The battery bay of our carrier needs a lid that keeps out a hose jet and comes off with one tool. Datum: midway between the axles, ground level, centre plane.

The deck's top is at z 359, with an opening from x -212 to 204 and y ±166. A foam band round it, 10 wide, is squeezed from 6 to 4 and pushes back with 0.5 N per mm. The deck has four M6 threads at x -228 and 220, y ±155; a steel ring round each, 4 high, stops the lid. The hull's walls are at y ±190 outside; the tracks begin at ±207.5 and reach up to z 350.

Behind, a wall stands at x -260. Two 24 mm studs at y ±127, z 413 reach forward from it to x -214, above the lid. In front, the next lid begins at x 223 in its middle 224 mm, and at x 236 beyond y ±130.

Foam pushes a flat lid up between its screws, and then it leaks. So both long sides are bent down as skirts. A skirt 48 deep and 3 thick bows only 5 x 0.5 x 448⁴ / (384 x 210,000 x 27,600) = 0.05 mm between screws. The short ends stay flat; their sealing needs a test.

The lid is 3 mm mild steel, laser-cut, bent twice and powder coated. Its skirts run 1 mm outside the walls and 13.5 mm from the tracks, and shed water past the seam.

Four 7 mm holes for M6 sit at y ±155, beside the studs, so a key reaches the rear screws. To remove the lid, one lifts it a little, slides it forward from under the studs and takes it up. The skirts' ends are slanted. The front edge steps back in the middle and keeps 3 mm to the next lid.

The model, in CadQuery:

```python
"""Middle lid."""

import cadquery as cq

SIDES = (1, -1)  # left, right
HULL_Y = 190
LID_T = 3
LID_Z = 366
MID_SCREWS = [(x, s * 155) for x in (-228, 220) for s in SIDES]


def channel(half, top, r):
    """A long block from low up to top, with its upper long edges rounded."""
    return (
        cq.Workplane("XY", origin=(0, 0, low))
        .box(520, 2 * half, top - low, centered=(True, True, False))
        .edges("|X and >Z")
        .fillet(r)
    )


half, low = HULL_Y + 1, 318
lid = channel(half + LID_T, LID_Z, 2 * LID_T).cut(channel(half, LID_Z - LID_T, LID_T))

plan = [(-254, 165), (-241, 182), (-241, 200), (233, 200), (233, 132), (220, 114)]
blank = (
    cq.Workplane("XY")
    .polyline(plan + [(x, -y) for x, y in reversed(plan)])
    .close()
    .extrude(LID_Z + 5)
    .edges("|Z")
    .filter(lambda e: abs(e.Center().y) < 170)
    .fillet(5)
)
lid = lid.intersect(blank)

ends = (
    cq.Workplane("XZ")
    .polyline([(233, 346), (209, low), (240, low - 5), (240, 346)])
    .close()
    .polyline([(-241, 346), (-217, low), (-250, low - 5), (-250, 346)])
    .close()
    .extrude(200, both=True)
)
lid = lid.cut(ends)

screws = cq.Workplane("XY", origin=(0, 0, LID_Z)).pushPoints(MID_SCREWS).circle(3.5).extrude(-5)
result = lid.cut(screws)
```
